- Job: locate the inner ends of a quadcopter's four arms, so that they cannot shift sideways within their screws' clearance.
- Datum: the frame's centre, x across, y along.
- The arms' ends leave two channels, each 6.1 mm wide, that cross at right angles at the datum. They run to x = ±21 and y = ±19. The arms' corners at the crossing are rounded to 3 mm.
- Flat plates lie below and above, 6.0 mm apart. They must clamp the arms, never this part.
- The lower plate has a 3.2 mm hole at the datum for an M3 screw from below. The upper plate has an opening there, 10 × 14 mm.
- It goes in from above, after the arms, and carries no thrust.
- 600 a year, used outdoors.

The channels call for a cross. I make its bars 6 mm wide, which leaves 0.05 mm a face, so it drops in by hand. That alone does not take up the arms' play: their 3.2 mm holes let them shift 0.1 mm round their M3 screws. So all four arms must be pushed in against the cross while those screws are tightened. That moves each arm 0.05 mm across and 0.05 mm along, 0.07 mm in all, which the holes allow. The cross then meets its job inward only. Outward the plates' clamping holds the arms, and if that slips, the screws stop them after up to 0.17 mm. It spans 38 × 32 mm, so its ends stay inside both channels.

It is only 5 mm thick in a 6 mm gap, so the plates close on the arms first. An M3 press nut in a 4.2 mm hole holds it down from the top. The nut's 1 mm flange uses the spare height and ends level with the arms.

Phenolic laminate is light and stiff enough for a part that only bears sideways, and it routes cleanly from sheet. The inside corners have a 2 mm radius for the cutter. The arms' 3 mm corners clear that, so contact stays on the flat flanks. The bottom edges are broken by 0.35 mm to lead it in.

CAD program (FreeCAD, mm):

```python
"""Key. A cross that drops in between the four arms' roots, which clock it"""

import math
import FreeCAD as App
import Part
from FreeCAD import Vector

KEY_T = 5
EDGE_BREAK = 0.35
NUT_HOLE = 4.2
KEY_W = 6
KEY_SPAN = 38
KEY_LENGTH = 32
KEY_CORNER_R = 2


def rounded(corners, radius=0):
    """A polygon with its corners rounded, each to its own radius or else to the one given."""
    points, bends = [Vector(c[0], c[1], 0) for c in corners], []
    for corner, before, at, after in zip(corners, points[-1:] + points, points, points[1:] + points[:1]):
        r = corner[2] if len(corner) > 2 else radius
        back, on = (before - at).normalize(), (after - at).normalize()
        half = back.getAngle(on) / 2
        bends.append((at + back * (r / math.tan(half)), at + (back + on).normalize() * (r / math.sin(half) - r), at + on * (r / math.tan(half))))
    edges = []
    for bend, following in zip(bends, bends[1:] + bends[:1]):
        edges += [Part.Arc(*bend).toShape()] if bend[0] != bend[2] else []
        edges.append(Part.LineSegment(bend[2], following[0]).toShape())
    return Part.Face(Part.Wire(edges))


def flipped(corners, x=1, y=1):
    return [(c[0] * x, c[1] * y, *c[2:]) for c in corners]


def both_sides(half):
    return half + flipped(half, x=-1)[::-1]


def four_quarters(quarter):
    return both_sides(flipped(quarter, y=-1) + quarter[::-1])


profile = rounded(four_quarters([(KEY_W / 2, KEY_LENGTH / 2, 1.5), (KEY_W / 2, KEY_W / 2, KEY_CORNER_R), (KEY_SPAN / 2, KEY_W / 2, 1.5)]))
key = profile.extrude(Vector(0, 0, KEY_T))
key = key.makeChamfer(EDGE_BREAK, [e for e in key.Edges if e.CenterOfMass.z < 0.001])
key = key.cut(Part.makeCylinder(NUT_HOLE / 2, KEY_T + 2, Vector(0, 0, -1)))

result = key
Part.show(result)
```
